A model tractor's front axle swings 13° each way about a lengthwise axis, and a pin at each end of its carrier forms that axis. Each pin starts in a seat of 6 mm bore and 2.5 mm depth in a fixed plate, with a 3.2 mm hole behind it through the rest of the plate: 2.4 mm up to a counterbore in front, 5 mm at the rear. The carrier's bronze bush has a bore of 5.97 mm and spans 0.2 to 6.5 mm from the plate's face. The front pin carries up to 146 N across its axis, when the axle stands against a stop. It runs outdoors, rarely oiled, and the same pin should serve both ends. The yearly need is 80.

A slow swing in a bronze bush, outdoors and with little oil, calls for a stainless pin. Grade 303 turns and taps well, so it is turned from rod.

The diameter is 5.93 mm, which leaves 0.04 mm of play in the bush. At 8.5 mm long it fills the 2.5 mm seat and reaches 6 mm beyond the plate, so 5.8 mm of it lies in the bush. Both ends are chamfered by 0.3 mm to find seat and bush.

An M3 thread runs right through. A screw from behind the plate pulls the pin into its seat, and no end is the wrong one. The through thread also takes the different screw lengths at the two plates.

With the thread cut out, 146 N at 3.1 mm from the plate gives about 24 MPa, so the bore costs nothing that matters.

The model, in FreeCAD:

```python
"""Swing pin, along x from the bottom of its seat; the plate's face is at x = 2.5."""

import FreeCAD as App
import Part
from FreeCAD import Vector

SWING_PIN_D = 6
SWING_PIN_L = 8.5
LEAD = 0.3
XP = Vector(1, 0, 0)

r = (SWING_PIN_D - 0.07) / 2  # its bush closes by 0.03 when it is pressed in
pin = Part.makeCylinder(r, SWING_PIN_L, Vector(0, 0, 0), XP)
rims = [e for e in pin.Edges if isinstance(e.Curve, Part.Circle)]
pin = pin.makeChamfer(LEAD, rims)

tapped = Part.makeCylinder(3 / 2, SWING_PIN_L, Vector(0, 0, 0), XP)

result = pin.cut(tapped)
Part.show(result)
```
